On the turret of a welding robot, two cable bundles rise out of the hollow first axis and must be held above the deck. Datum: that axis, with heights from the robot's foot and x forward.

- Deck at height 318, with two M6 threads at x −37, y ±30.
- A cable tube's mouth, 55 mm across, stands on the axis up to height 330. A hood begins at x −66.
- The first axis's motor stands on the deck up to height 480. Its flange is 100 mm square with 10 mm corners, about x 46, y 78, and it comes out straight upward.
- Welding supply: an M32 gland on the axis, seated at height 520. Its nut is 36 mm across flats.
- Motor harness: 17 mm bundle, upright at x −48, y 0, in a P-clip at height 472. The clip's M5 screw sits 15 mm to the side.
- Battery wires pass rearward at height 347, in a grommet for a 14 mm hole.
- A pull of 50 N in any direction at height 580.
- The M6 screws must be reachable from above.
- Welding shop air; 400 a year.

The post has to stand in the 38 mm between the tube's mouth and the hood, yet hold a gland right over the axis. That makes a C: foot, upright and top from one strip of 5 mm S235, 90 mm wide, laser cut, bent twice and powder coated. No tool is needed for 400 a year.

The foot ends at x −29, which is 1.5 mm from the mouth, and the upright's back at −63.5 clears the hood by 2.5 mm. The worst pull bends the foot at its screw holes: 50 N × 260 mm over a section of 76.8 × 5 mm is about 41 MPa, far below yield.

The top has a 32.5 mm hole for the gland. Two 12 mm holes above the foot's screws let the 10 mm heads and the key through. The top's far corners are cut off, so that the motor's flange passes with 2.8 mm to spare, but leave 21.3 mm from the gland's axis, where the nut's corners need 20.8.

CAD program (build123d, mm):

```python
"""Harness post."""

import math
from dataclasses import dataclass
from build123d import *

CLEAR = {3: 3.4, 4: 4.5, 5: 5.5, 6: 6.6, 8: 9, 10: 11, 16: 18}
HEAD = {3: 5.5, 4: 7, 5: 8.5, 6: 10, 8: 13, 10: 16, 16: 24}
WAY = {"+X": Vector(1, 0, 0), "-X": Vector(-1, 0, 0), "+Y": Vector(0, 1, 0), "-Y": Vector(0, -1, 0), "+Z": Vector(0, 0, 1), "-Z": Vector(0, 0, -1)}
CUT = Mode.SUBTRACT


def plane(way, origin=(0, 0, 0)):
    """The work plane at origin that looks that way."""
    return Plane(origin, x_dir=(0, 1, 0) if way[1] == "X" else (1, 0, 0), z_dir=WAY[way])


def place(way, origin=(0, 0, 0), turn=0):
    return plane(way, origin).location * Rot(0, 0, turn)


def point(axis, level, u, v):
    """The point at that level along an axis; u and v are the other two coordinates in the order x, y, z."""
    return Vector({"X": (level, u, v), "Y": (u, level, v), "Z": (u, v, level)}[axis[-1]])


def polar(r, angle, centre=(0, 0)):
    return centre[0] + r * math.cos(math.radians(angle)), centre[1] + r * math.sin(math.radians(angle))


def grid(us, vs):
    return [(u, v) for u in us for v in vs]


def inset(discs, by):
    return [(u, v, r - by) for u, v, r in discs]


def arcs(discs):
    """An outline is a band drawn anticlockwise round discs (u, v, r); r is negative where it is hollow. Gives each disc with the angles at which the band meets and leaves it."""
    normals = [math.degrees(math.atan2(b[1] - a[1], b[0] - a[0]) + math.asin((a[2] - b[2]) / math.dist(a[:2], b[:2]))) - 90 for a, b in zip(discs, discs[1:] + discs[:1])]
    return [(disc, a, a + ((b - a) % 360 if disc[2] > 0 else -((a - b) % 360))) for disc, a, b in zip(discs, normals[-1:] + normals, normals)]


def outline(axis, level, discs):
    if len(discs) == 1:
        return Wire.make_circle(discs[0][2], plane("+" + axis[-1], point(axis, level, *discs[0][:2])))
    bends = [[point(axis, level, *polar(r, t, (u, v))) for t in (a, (a + b) / 2, b)] for (u, v, r), a, b in arcs(discs)]
    return Wire([edge for this, after in zip(bends, bends[1:] + bends[:1]) for edge in (Edge.make_three_point_arc(*this), Edge.make_line(this[2], after[0]))])


def round_off(solid, axis, level, radius):
    return solid.fillet(radius, [e for e in solid.edges() if abs(e.center().dot(WAY["+" + axis[-1]]) - level) < 1e-4]) if radius else solid


def prism(axis, discs, start, end, draft=0, edge=0):
    """An outline drawn along an axis from start to end, narrowing by the draft, with the far edge rounded."""
    near = outline(axis, start, discs)
    if draft:
        solid = Solid.make_loft([near, outline(axis, end, inset(discs, abs(end - start) * math.tan(math.radians(draft))))], ruled=True)
    else:
        solid = Solid.extrude(Face(near), point(axis, end - start, 0, 0))
    return round_off(solid, axis, end, edge)


def section(profile):
    """The half section of a round piece from corners (radius, level); a third number rounds the corner, or chamfers it if negative."""
    face = Face(Wire.make_polygon([p[:2] for p in profile]))
    for r, level, size in (p for p in profile if len(p) == 3):
        corner = [face.vertices().sort_by_distance((r, level, 0))[0]]
        face = face.fillet_2d(size, corner) if size > 0 else face.chamfer_2d(-size, -size, corner)
    return face


@dataclass
class Feature:
    """What one tool cuts, in the face that looks that way at that level."""
    way: str
    level: float

    def below(self, depth):
        return self.level - depth if self.way[0] == "+" else self.level + depth


@dataclass
class Holes(Feature):
    """Drilled holes; sink is a counterbore's diameter and depth. A tapped hole is drilled three pitches deeper than its thread."""
    spots: list
    d: float
    depth: float
    sink: tuple = (0, 0)
    pitch: float = 0
    ream: bool = False

    @property
    def drill(self):
        return round(self.d - self.pitch - (0.2 if self.d <= 13 else 0.5) * self.ream + 0.01, 1)

    @property
    def drill_depth(self):
        return self.depth + 3 * self.pitch + self.ream

    def cut(self):
        steps = [(self.d, self.depth), self.sink, (self.drill, self.drill_depth)]
        hole = Part() + [prism(self.way, [(0, 0, d / 2)], self.level, self.below(depth)) for d, depth in dict.fromkeys(steps) if d]
        add([Pos(point(self.way, 0, *spot)) * hole for spot in self.spots], mode=CUT)

    def seats(self, lift=0):
        """Where the screws' heads bear."""
        return [place(self.way, point(self.way, self.below(self.sink[1] - lift), *spot)) for spot in self.spots]

    def threads(self):
        return [{"male": False, "d": self.d, "pitch": self.pitch, "from": list(point(self.way, self.level, *spot)), "to": list(point(self.way, self.below(self.depth), *spot))} for spot in self.spots]


def drilled(way, level, spots, m, depth, sink=0):
    """Clearance holes for screws of that thread."""
    return Holes(way, level, spots, CLEAR[m], depth, (HEAD[m] + 1, sink) if sink else (0, 0))


def machine(features):
    for feature in features:
        feature.cut()


TURRET_PAD_Z = 318
POST_SPOTS = grid((-37,), (-30, 30))
HUB_COVER_T = 3
HUB_GLAND = Holes("+Z", HUB_COVER_T, [(0, 0)], 32.5, HUB_COVER_T)


@dataclass
class Strip:
    """A strip bent square along a middle line of corners, between two levels of the axis of its bends."""
    axis: str
    corners: list
    start: float
    end: float
    t: float
    radius: float
    holes: list
    mitre: tuple = ()  # what comes off the two corners of its far end, along and across
    lug: tuple = ()  # what stands out sideways at its far end: its width, and the level that it reaches

    def mitres(self):
        """The corners that come off, each point as its distance from the far end and its level."""
        return [[(0, level), (self.mitre[0], level), (0, level + inward * self.mitre[1])] for level, inward in ((self.start, 1), (self.end, -1)) if self.mitre]

    def lug_face(self):
        """The lug with its root in the strip: x runs along the strip from its far end, and y is the level."""
        (width, level), r = self.lug, self.t
        return section([(0, self.end), (-width - 2 * r, self.end), (-width - 2 * r, self.start), (-width, self.start, r), (-width, level, r), (0, level, r)])

    def shape(self):
        corners = [Vector(*corner) for corner in self.corners]
        ways = [(b - a).normalized() for a, b in zip(corners, corners[1:])]
        sides = []
        for hand in (1, -1):
            side = []
            for corner, a, b in zip(corners, ways[:1] + ways, ways + ways[-1:]):
                turn = a.cross(b).Z
                at = corner + Vector(0, 0, hand).cross(a + b) * (self.t / (2 if turn else 4))
                side.append((at.X, at.Y, self.radius + self.t * (turn * hand < 0)) if turn else (at.X, at.Y))
            sides += side[::hand]
        u, v = point(self.axis, 0, 1, 0), point(self.axis, 0, 0, 1)
        with BuildPart() as strip:
            extrude(Plane(point(self.axis, self.start, 0, 0), x_dir=u, z_dir=u.cross(v)) * section(sides), self.end - self.start, dir=WAY["+" + self.axis])
            for mitre in self.mitres():
                extrude(Face(Wire.make_polygon([point(self.axis, level, *tuple(corners[-1] - ways[-1] * back)[:2]) for back, level in mitre])), self.t, both=True, mode=CUT)
            if self.lug:
                far, along = (point(self.axis, 0, p.X, p.Y) for p in (corners[-1], ways[-1]))
                extrude(Plane(far, x_dir=along, z_dir=along.cross(WAY["+" + self.axis])) * self.lug_face(), self.t / 2, both=True)
            machine(self.holes)
        return strip.part


def clip_reach(d, way=0):
    """From a P-clip's screw to the middle of its first bundle, or a further one: across, and up from its foot."""
    return d / 2 + 6.5 + way * (d + 1), d / 2 + 2.3


TRUNK_D = 17
POST_X, POST_T, POST_TOP, POST_CLIP_Z = -61, 5, 520, 472
POST_SCREWS = drilled("+Z", TURRET_PAD_Z + POST_T, POST_SPOTS, 6, POST_T)
POST_CLIP = drilled("+X", POST_X + POST_T / 2, [(-clip_reach(TRUNK_D)[0], POST_CLIP_Z)], 5, POST_T)
POST_GROMMET = Holes("+X", POST_X + POST_T / 2, [(0, TURRET_PAD_Z + 29)], 14, POST_T)
POST = Strip("Y", [(-29, TURRET_PAD_Z + POST_T / 2), (POST_X, TURRET_PAD_Z + POST_T / 2), (POST_X, POST_TOP - POST_T / 2), (22, POST_TOP - POST_T / 2)], -45, 45, POST_T, POST_T,
             [POST_SCREWS, POST_CLIP, Holes("+Z", POST_TOP, [(0, 0)], HUB_GLAND.d, POST_T), Holes("+Z", POST_TOP, POST_SPOTS, 12, POST_T), POST_GROMMET], (46, 35))

result = POST.shape()
```
